The fixed side of a box gripper. It goes down between the box being held and its neighbour on the pallet.
- Datum: the robot's tool face, heights measured down from it.
- Gap between boxes: 10 at most. A rubber facing 2 thick is glued to the box side, from 152 to 298 down.
- Boxes: 400 long, tops at least 140 down.
- Support: a beam behind the part, 110 to 140 down, with six M8 threads at ±35, ±105 and ±175 from the middle, 121 down.
- Load: the opposite jaw presses the box against the facing with 2,240 N.
- It scrapes along cardboard and plastic at every pick, so paint would wear off.
- 100 a year.

Every millimetre here becomes a gap on the pallet, so the piece is as thin as bending allows. The jaw's force acts at the facing's middle, 85 mm below the beam. At a length of 484 mm and 5 mm thick, the stress is 2,240 x 85 / (484 x 5² / 6) = 94 MPa, under half of what 304 bears before it yields. The lower edge moves 1.1 mm. With the facing, the gap is about 8 mm. At 4 mm the edge would move twice as far, and the gap would be no smaller.

Stainless 304 needs no coating, so nothing wears off against the boxes.

It is a flat laser-cut plate, 190 mm high, from the beam's top edge to 300 mm down. The 484 mm length overlaps a box by 42 mm at each end and spreads the load. Corners of 6 mm radius keep it from catching on cartons.

Six 9 mm holes take the M8 screws. Their heads stay above the box.

The model, in CadQuery:

```python
"""Blade. x runs along the blade, y is the height."""

import cadquery as cq

CLEAR = {3: 3.4, 4: 4.5, 5: 5.5, 6: 6.6, 8: 9, 10: 11, 12: 13.5, 16: 17.5, 20: 22}


def grid(xs, ys):
    return [(x, y) for x in xs for y in ys]


def both(*values):
    return [side * v for v in values for side in (-1, 1)]


JAW_Z = (-300, -150)
BLADE_T = 5
BLADE_L = 484
BLADE_TOP = -110
BLADE_SCREWS = grid(both(35, 105, 175), [BLADE_TOP - 11])

blade = (
    cq.Workplane("XY")
    .center(0, (JAW_Z[0] + BLADE_TOP) / 2)
    .rect(BLADE_L, BLADE_TOP - JAW_Z[0])
    .extrude(BLADE_T)
    .edges("|Z")
    .fillet(6)
    .faces(">Z")
    .workplane(origin=(0, 0, BLADE_T))
    .pushPoints(BLADE_SCREWS)
    .hole(CLEAR[8])
)

result = blade
```
